Please design the core sheet for a ring-shaped motor in a thruster. The stack is 35 mm long, and the field in it alternates at 667 Hz.

Inside runs a 20-pole magnet ring behind a fixed tube of 107.8 mm outside diameter. Outside is a housing bore of 128.1 mm. There are 24 coils, one to a tooth, each of 10 turns of 1.25 mm wire wound in place; a coil side is 3.9 mm wide and lies between radii 55 and 60.6 mm. Each tooth carries about 0.23 mWb at peak.

At the top, a 3 mm pin in the housing reaches in to radius 63 mm and sets the core's angle. Two 1.5 mm dowels for a sensor board stand at radius 61.7 mm, 30 degrees either side of the top. Our press can't take sheet under 0.35 mm. We build 300 motors a year.

At 667 Hz, eddy losses rise with the square of sheet thickness, so I take the thinnest the press allows: 0.35 mm M270-35A, 100 sheets to a core and 30,000 a year. That number carries a compound die, which cuts bore, slots and rim in one stroke and keeps them concentric. The strip comes with bonding varnish, so the stack needs no rivets.

Teeth are 5.6 mm wide: 0.23 mWb over 5.6 × 35 mm is 1.2 T. The yoke takes half of that flux in 3 mm, 1.1 T. At radius 55 mm this leaves 8.8 mm between teeth for two coil sides of 3.9 mm. The 3 mm slot mouths let the wire in.

The bore is 108 mm and the rim 128 mm. The pin's notch, 3.1 × 1.2 mm, and the two 1.55 mm dowel holes all lie behind teeth, where the yoke's flux divides and the steel is best spared.

CAD program (build123d, mm):

```python
"""Stator lamination."""

import functools
import math
from build123d import *

SLOTS = 24
SLOT_STEP = 360 / SLOTS
CORE_R, YOKE_R, TOOTH_R = 64, 61, 54
TOOTH_W, SHOE_T, SLOT_MOUTH, SLOT_CORNER = 5.6, 0.9, 3, 0.3
LAMINATION_T = 0.35
NOTCH_W = 3.1
NOTCH_DEPTH = 1.2
BOARD_PIN_AT = 61.7
BOARD_PIN_ANGLES = [90 + side * 2 * SLOT_STEP for side in (-1, 1)]
CORE_HOLE_D = 1.55


def polar(r, angle, y=0.0):
    return Vector(r * math.cos(math.radians(angle)), y, r * math.sin(math.radians(angle)))


@functools.cache
def slotted_ring():
    with BuildSketch(mode=Mode.PRIVATE) as slots:
        Circle(YOKE_R)
        Circle(TOOTH_R + SHOE_T, mode=Mode.SUBTRACT)
        with PolarLocations(YOKE_R, SLOTS):
            Rectangle(YOKE_R / 2, TOOTH_W, mode=Mode.SUBTRACT)
        fillet(slots.vertices(), SLOT_CORNER)
    with BuildSketch(mode=Mode.PRIVATE) as face:
        Circle(CORE_R)
        Circle(TOOTH_R, mode=Mode.SUBTRACT)
        add(slots.sketch, mode=Mode.SUBTRACT)
        with PolarLocations(TOOTH_R, SLOTS, SLOT_STEP / 2):
            Rectangle(4 * SHOE_T, SLOT_MOUTH, mode=Mode.SUBTRACT)
    return face.sketch


BOARD_PIN_PLACES = [(p.X, p.Z) for p in (polar(BOARD_PIN_AT, a) for a in BOARD_PIN_ANGLES)]


def lamination_face():
    with BuildSketch(mode=Mode.PRIVATE) as face:
        add(slotted_ring())
        with Locations((0, CORE_R)):
            RectangleRounded(NOTCH_W, 2 * NOTCH_DEPTH, SLOT_CORNER, mode=Mode.SUBTRACT)
        with Locations(*BOARD_PIN_PLACES):
            Circle(CORE_HOLE_D / 2, mode=Mode.SUBTRACT)
    return face.sketch


with BuildPart() as lamination:
    extrude(lamination_face(), LAMINATION_T, dir=(0, 0, 1))

result = lamination.part
```
